The base of a wafer cassette has two large windows to save weight. They must be closed so that particles from below stay off the lowest wafer, while light still comes through.

Take the cassette's mid-length and centre line as x=0, y=0. The base's flat top runs from x=−133 to 111, between side plates at y=±183.7. Its windows lie within x=−93 to 86 and y=±175. It has M3 threads at (−117, ±147), (−117, −36), (86, ±126) and (86, 0). The lowest frame slides 10.7 mm above the base's top, and nothing may touch it.

There is no load but handling. The cassette is washed in water with mild detergent and dried at up to 60 °C, from a room at 20 °C; the base is aluminium. We build 600 cassettes a year.

A flat clear sheet is enough, so I rout it from 3 mm cast acrylic and drill it, with no bends or mouldings. It measures 234 x 363.4. That overlaps the windows all round and stays 5 inside the base's ends and 2 from the side plates.

Growth decides the holes. Acrylic grows about 47 millionths per degree more than aluminium, so over the 294 mm between the farthest holes in one row, 40 degrees of warming makes 0.55. Holes of 4.2 for M3 screws leave 1.2 of play, and washers under low heads spread the light clamping.

Sheet, washer and head stack up to 3 + 0.5 + 1.3 = 4.8 above the base, so the lowest frame passes with 5.9 to spare. Corners are rounded at 3.5. Alcohol must be kept off the sheet, because it crazes acrylic.

CAD program (CadQuery, mm):

```python
"""Bottom cover."""

import cadquery as cq

WIDTH = 391.4
SIDE_T = 12
INNER = WIDTH / 2 - SIDE_T
COVER_HOLE = 4.2
COVER_T = 3
COVER_R = 3.5
COVER_INSET = (5, 2)
BASE_X = (-133, 111)
COVER_SCREWS = [(-117, -147), (-117, -36), (-117, 147), (86, -126), (86, 0), (86, 126)]

ends, sides = COVER_INSET

cover = (
    cq.Workplane("XY")
    .center(sum(BASE_X) / 2, 0)
    .rect(BASE_X[1] - BASE_X[0] - 2 * ends, 2 * (INNER - sides))
    .extrude(COVER_T)
    .edges("|Z")
    .fillet(COVER_R)
)

result = (
    cover.faces(">Z")
    .workplane(origin=(0, 0, COVER_T))
    .pushPoints(COVER_SCREWS)
    .hole(COVER_HOLE)
)
```
